A geared servo hangs under a robot's carriage and drives it along a rack. Please design the bracket between gearbox and carriage plate. Origin: the pinion's axis, in the plane of the gearbox flange; forward is toward the pinion.

The flange is 60 square, with a 50 mm pilot 3 long and four M5 threads on a 70 mm circle, on the diagonals. The pinion's 30 mm hub passes forward, and its teeth begin at 15. The carriage plate's underside is 124.5 above the axis. It has M6 clearance holes at 0 and ±28 along the travel, and 6 mm pins at ±14, all 6 forward of the flange. Under it a saddle of the rail begins 14.5 forward, from 38.5 above the axis upward; the rack begins 16 forward, from 18 below the axis downward. A shim of 0.3 to 0.8, nominally 0.5, goes under the plate to set the backlash. A pinion guard needs two M4 threads at axis height, ±32.5.

The rack pushes with up to 900 N, 20 below the axis, along the travel. Dry, indoors; 3,000 a year.

What matters is the distance and squareness between the gearbox bore and the top edge, since they set how the pinion meets the rack. So the piece is one flat plate of 6061-T6, and bore and top edge are milled in one set-up. A welded angle would have to be machined afterwards anyway.

It is 80 wide and 12 thick. The teeth begin 15 mm forward, so it clears them by 3, the saddle by 2.5 and the rack by 4. The M6 threads in its top edge keep 3 mm of metal on each side. The edge stands 124 above the axis, which leaves room for the nominal shim.

The push of 900 N acts 144 mm below that edge, so 130 Nm tries to rock the plate. An outer screw, 68 mm from the far corner, then takes about 1.9 kN, and its thread is 16 deep. A reamed hole and a slot slide over the pins, with 0.01 of play. Two round holes would bind once the pitches of holes and pins differ by more than 0.01; two parts made to ±0.01 each can differ by 0.02. So the slot is 6.01 wide and 6.2 long along the travel, which lets the pitches differ by 0.1 either way. The gearbox screws' heads are sunk 5.5 mm, so the guard can lie flat on the front.

The model, in CadQuery:

```python
"""Servo mount. Its top edge is milled in one set-up with the pilot bore, and dowelled to the carriage.
z = 0 is the front face, toward the pinion; the gearbox flange lies at z = 12. y points up from the pinion's axis."""

import cadquery as cq

REGISTER = 0.01  # play of the reamed hole on its pin, on the diameter, and of the slot across its width
PITCH = {6: 1}
CLEAR = {5: 5.5}
SLEEPER_T = 20
BEAM_H = 135
BLOCK_TOP = 40
SADDLE_H = 50
MODULE = 2
PINION_TEETH = 20
RACK_H, RACK_HOLE_Z = 24, 9
SERVO_PILOT, SERVO_CIRCLE = 50, 70  # size 60 gearbox
GUARD_SCREWS = 65
MOUNT_T, MOUNT_W, MOUNT_SCREWS = 12, 80, 28
MOUNT_PIN_D, MOUNT_PIN_SLOT, MOUNT_SHIM = 6, 6.2, 0.5
BEAM_TOP = SLEEPER_T + BEAM_H
SADDLE_Z = BEAM_TOP + BLOCK_TOP
CARRIAGE_Z = SADDLE_Z + SADDLE_H
RACK_Z = SLEEPER_T + BEAM_H / 2 - RACK_HOLE_Z
PINION_R = MODULE * PINION_TEETH / 2
PINION_Z = RACK_Z + RACK_H - MODULE + PINION_R
MOUNT_TOP = CARRIAGE_Z - MOUNT_SHIM - PINION_Z

MOUNT_THREADS = [(x * MOUNT_SCREWS, 0) for x in (-1, 0, 1)]
MOUNT_PINS = [(MOUNT_SCREWS / 2, 0), (-MOUNT_SCREWS / 2, 0)]  # the first pin takes a round hole, the second a slot along the travel
MOUNT_PIN = MOUNT_PIN_D + REGISTER

# plate with the pilot bore
mount = (
    cq.Workplane("XY")
    .box(MOUNT_W, MOUNT_TOP + MOUNT_W / 2, MOUNT_T, centered=(True, False, False))
    .translate((0, -MOUNT_W / 2, 0))
    .edges("|Z and <Y")
    .fillet(10)
    .faces("<Z")
    .workplane(origin=(0, 0, 0))
    .hole(SERVO_PILOT)
)

# gearbox screws, sunk into the front face, and the guard's threads
mount = (
    mount.faces("<Z")
    .workplane(origin=(0, 0, 0))
    .polarArray(SERVO_CIRCLE / 2, 45, 360, 4)
    .cboreHole(CLEAR[5], 9.5, 5.5)
    .pushPoints([(GUARD_SCREWS / 2, 0), (-GUARD_SCREWS / 2, 0)])
    .hole(4)
)

# top edge: slot and reamed hole for the pins, threads for the carriage's screws
top = cq.Plane(origin=(0, MOUNT_TOP, MOUNT_T / 2), xDir=(1, 0, 0), normal=(0, 1, 0))
mount = (
    mount.copyWorkplane(cq.Workplane(top))
    .pushPoints(MOUNT_PINS[1:])
    .slot2D(MOUNT_PIN_SLOT, MOUNT_PIN)
    .cutBlind(-10)
    .pushPoints(MOUNT_PINS[:1])
    .hole(MOUNT_PIN, 10)
    .pushPoints(MOUNT_PINS[:1])
    .hole(MOUNT_PIN - 0.2, 10 + 1)
    .pushPoints(MOUNT_THREADS)
    .hole(6, 16)
    .pushPoints(MOUNT_THREADS)
    .hole(6 - PITCH[6], 16 + 3 * PITCH[6])
)

result = mount
```
